- Valve disc of a tanker coupler. It shuts the line and, when open, pushes the adapter's own flat-faced valve in. Heights are from the flange face, valve shut.
- Seal: rubber ring, its inner lip at about 46 to 50 mm radius and height 118 to 122.5. The front face belongs at 123.5.
- Guided by a bore of 45.5 mm radius, from 96 to 116, over a 52.7 mm stroke. Liquid must pass between poppet and bore when open.
- Two links pull it by a 14 mm pin at height 81.1. They are 15.2 mm apart, with eyes of 13 mm radius, and swing out to one side.
- A crank hub reaches up to 46.5, on the axis.
- The crank's shaft lies parallel to the pin, at height 25.5. Its bosses stand in from the wall on both sides: one to 29 mm from the axis, 18.5 mm in radius at its end, the other to 33.5 mm, 16 mm in radius. From each a strut 14 mm wide slopes up to the wall at height 78. The poppet must clear them.
- Pull at the pin: 20 kN without tearing or lasting harm to the seal; 29 kN once without breaking.
- Solvents. No heat treatment available. 1,500 a year.

Disc, guide legs and lug in one piece call for a casting: A356 from a gravity die, anodised after machining. Without heat treatment it yields at about 90 MPa, and that sizes the lug.

The lug is 44 mm wide and about 14 mm thick at the pin, between the links. Across the hole, 19,800 / (30 × 14) = 47 MPa. It runs on 22 mm below the pin's axis, which leaves 15 mm under the hole against tearing out. The peak load still has to be proved by test.

The lug's sides stay as cast, and a gravity die casting scatters by up to about 0.4 mm either way. At height 94, the top of the links' eyes, the lug is therefore 14.5 mm thick in a gap of 15.2 mm; the thickest casting, 14.9 mm, still has 0.3 mm to spare. A lug 0.5 mm thicker would have only 0.2 mm to spare before any scatter, and some would jam.

A 45 degree cone, from 45.3 to 50 mm in radius, lands in the seal. The front is flat, so that it meets the adapter's valve with little liquid between.

Three legs reach down to height 36, so at full stroke they are still in the guide bore. Liquid flows between them, and the links swing through one gap.

Legs and pockets draw one way from the die. A small pip under the lug takes the lathe's centre, so that legs, skirt and cone are turned together.

The part in FreeCAD (millimetres):

```python
"""Poppet."""

import math
import FreeCAD as App
import Part
from FreeCAD import Vector

SHAFT_Z = 25.5
THROW = 26.5
LINK_L = 82
OVER = 6
CRANK_W = 15
CLEVIS_HOLE = 14.1
CRANK_X, CRANK_Z = -THROW * math.sin(math.radians(OVER)), SHAFT_Z - THROW * math.cos(math.radians(OVER))
LINK_LEAN = math.degrees(math.asin(-CRANK_X / LINK_L))
LUG_Z = CRANK_Z + LINK_L * math.cos(math.radians(LINK_LEAN))
FACE_Z, POPPET_R, SKIRT_R, SKIRT_Z, DISC_Z, HUB_Z, LEG_END, LUG_R = 123.5, 50, 45.3, 107, 115, 101, 36, 22
POPPET_EDGE = [(SKIRT_R, LEG_END), (SKIRT_R, 117.8), (POPPET_R, FACE_Z - 1), (POPPET_R, FACE_Z)]
LEG_ANGLES, PIP_R, PIP_Z, CENTRE_DEEP = (60, 180, 300), 4, LUG_Z - LUG_R - 4, 3.5


def section(rows):
    """A section closed to the axis."""
    points = [(0, rows[0][1]), *rows, (0, rows[-1][1])]
    return Part.Face(Part.makePolygon([Vector(r, 0, z) for r, z in [*points, points[0]]]))


def turned(face):
    return face.revolve(Vector(0, 0, 0), Vector(0, 0, 1), 360)


def poppet_casting(edge):
    """The poppet inside its turned edge."""
    height = HUB_Z + 4 - (LUG_Z - LUG_R)
    draft = height * math.tan(math.radians(1))
    x = LUG_R + 0.5
    y = (CRANK_W - 0.1) / 2  # its sides stay as cast, so the links' gap has room for their scatter
    lug = Part.makeWedge(-x, 0, -y, -y + draft, -x + draft, x, height, y, y - draft, x - draft)
    lug.rotate(Vector(0, 0, 0), Vector(1, 0, 0), -90)
    lug.translate(Vector(0, 0, HUB_Z + 4))
    ends = [e for e in lug.Edges if e.BoundBox.ZMax < LUG_Z - LUG_R + 1 and e.BoundBox.XLength < 1]
    lug = lug.makeFillet(LUG_R - 4, ends)
    # a pip for the lathe's centre
    pip = Part.makeCone(PIP_R, PIP_R + 0.3, LUG_R / 2, Vector(0, 0, PIP_Z))

    wires = []
    for z, inner, root, half in ((DISC_Z + 1, 26, 3.5, 9), (LUG_Z + 16, 30.5, 3, 8.4), (LEG_END, 39, 3, 5.5)):
        corners = [(inner, -root), (SKIRT_R + 5, -half), (SKIRT_R + 5, half), (inner, root)]
        wires.append(Part.makePolygon([Vector(x, y, z) for x, y in [*corners, corners[0]]]))
    leg = Part.makeLoft(wires, True, True)

    disc = turned(section([(21, HUB_Z), (34, DISC_Z), (39, DISC_Z), (40, SKIRT_Z), (60, SKIRT_Z), (60, 130)]))
    rims = [e for e in disc.Edges if isinstance(e.Curve, Part.Circle) and 20 < e.Curve.Radius < 39.5]
    disc = disc.makeFillet(3, rims)

    legs = [leg.rotated(Vector(0, 0, 0), Vector(0, 0, 1), a) for a in LEG_ANGLES]
    poppet = disc.multiFuse([lug, pip, *legs])
    return poppet.common(turned(section(edge)))


clevis_pin = Part.makeCylinder(
    CLEVIS_HOLE / 2, CRANK_W + 2, Vector(0, -(CRANK_W + 2) / 2, LUG_Z), Vector(0, 1, 0)
)
centre = Part.makeCone(CENTRE_DEEP * math.tan(math.radians(30)), 0, CENTRE_DEEP, Vector(0, 0, PIP_Z))

result = poppet_casting(POPPET_EDGE).cut(clevis_pin).cut(centre).removeSplitter()
Part.show(result)
```
